A fork turns about an axis in front of a fixed steel disc, and must lock to it. Your block sits on the fork and is what the disc gets clamped against. Use the twist axis as datum, with the disc's rubbing face as x 0; the fork's face is at x 36.

The fork offers M8 threads at y 104, z ±16, and 8 mm pins at y 90, z −29 and y 118, z 29, standing 8 mm out. The first is round; the second is a diamond pin, which takes up 0.1 mm either way in the holes' distance. The disc has a curved slot at radius 112. Two M10 studs pass through it, 22° above and below the y axis: one for the clamp lever, one for a drag spring. Each carries a 14 mm stop sleeve, 9.5 mm long, of which 5.5 mm may stand in the slot.

The lock must hold 100 N m. A 150 mm bearing flange surrounds the axis. Order quantity: 60 a year.

The block fills the 36 mm between fork and disc, and its front is the clamping face. At radius 112, 100 N m is about 890 N, which is light work for 6061-T6. Aluminium also keeps weight off the fork. It is milled and tapped from bar.

The outline is 44 × 120 mm. Its inner edge is at y 82, 7 mm outside the bearing flange. Its ends reach 18 mm past the studs, so that the disc is supported all round each clamping point.

The two M8 heads sit in counterbores 8.5 mm deep, below the rubbing face. Two blind 8 mm holes in the back take the pins, which carry the side load instead of the screws.

Each M10 thread goes 25 mm deep and starts under a 14 mm recess, 4 mm deep. The stop sleeve is sunk in it, so the slot's end strikes the sleeve, which passes the blow to the block and not to the stud's thread.

The model, in CadQuery:

```python
"""Clamp block. The twist axis is y 0, z 0, as in the brief, but x is counted from further back: the disc's rubbing face is at x -407 and the fork's face at x -371."""

import math
import cadquery as cq

LOCK_SLEEVE = 14
DOWEL_D = 8
DOWEL_L = 16
BACK_X0 = -371
DISC_X = -407
TWIST_LOCK_R = 112
TWIST_LOCK_A = 22
CLAMP_Y, CLAMP_W, CLAMP_L = 104, 44, 120
CLAMP_DOWELS, SLEEVE_SINK = [(CLAMP_Y + s * 14, s * 29) for s in (-1, 1)], 4
PITCH = {4: 0.7, 5: 0.8, 6: 1, 8: 1.25, 10: 1.5, 12: 1.75, 16: 2}
TAP_DRILL = {4: 3.3, 5: 4.2, 6: 5, 8: 6.8, 10: 8.5, 12: 10.2, 16: 14}
CLEARANCE = {4: 4.5, 5: 5.5, 6: 6.6, 8: 9, 10: 11, 12: 13.5, 16: 17.5}
COUNTERBORE = {5: (10, 5.5), 6: (11, 6.5), 8: (15, 8.5), 10: (18, 10.5)}


def polar(r, angle):
    return r * math.cos(math.radians(angle)), r * math.sin(math.radians(angle))


def tip(r):
    """Length of the drill's point."""
    return r / math.tan(math.radians(59))


def turned(corners):
    """A solid turned about the x axis, from corners (x, radius)."""
    return cq.Workplane("XY").polyline(corners).close().revolve(360, (0, 0), (1, 0))


CLAMP_SCREWS = [(CLAMP_Y, z) for z in (-16, 16)]
CLAMP_STUDS = [polar(TWIST_LOCK_R, s * TWIST_LOCK_A) for s in (-1, 1)]

disc_face = cq.Workplane("YZ", origin=(DISC_X, 0, 0))
piece = (
    disc_face.moveTo(CLAMP_Y, 0)
    .rect(CLAMP_W, CLAMP_L)
    .extrude(BACK_X0 - DISC_X)
    .edges("|X")
    .fillet(3)
)

# Clearance holes for screws, counterbored
head_d, head_depth = COUNTERBORE[8]
piece = (
    piece.copyWorkplane(disc_face)
    .pushPoints(CLAMP_SCREWS)
    .circle(CLEARANCE[8] / 2)
    .cutBlind(BACK_X0 - DISC_X)
    .copyWorkplane(disc_face)
    .pushPoints(CLAMP_SCREWS)
    .circle(head_d / 2)
    .cutBlind(head_depth)
)

# A blind thread has three pitches of run-out
core = TAP_DRILL[10] / 2
stud_depth = 25
drill_depth = stud_depth + 3 * PITCH[10]
stud_hole = turned([
    (0, 0),
    (0, LOCK_SLEEVE / 2),
    (SLEEVE_SINK, LOCK_SLEEVE / 2),
    (SLEEVE_SINK, 10 / 2),
    (stud_depth, 10 / 2),
    (stud_depth, core),
    (drill_depth, core),
    (drill_depth + tip(core), 0),
])
for y, z in CLAMP_STUDS:
    piece = piece.cut(stud_hole.translate((DISC_X, y, z)))

# Blind H7 holes for dowels, with a 0.5 lead-in
dowel_r = DOWEL_D / 2
dowel_depth = DOWEL_L / 2 + 1
dowel_hole = turned([
    (0, 0),
    (0, dowel_r + 0.5),
    (-0.5, dowel_r),
    (-dowel_depth, dowel_r),
    (-dowel_depth - tip(dowel_r), 0),
])
for y, z in CLAMP_DOWELS:
    piece = piece.cut(dowel_hole.translate((BACK_X0, y, z)))

result = piece
```
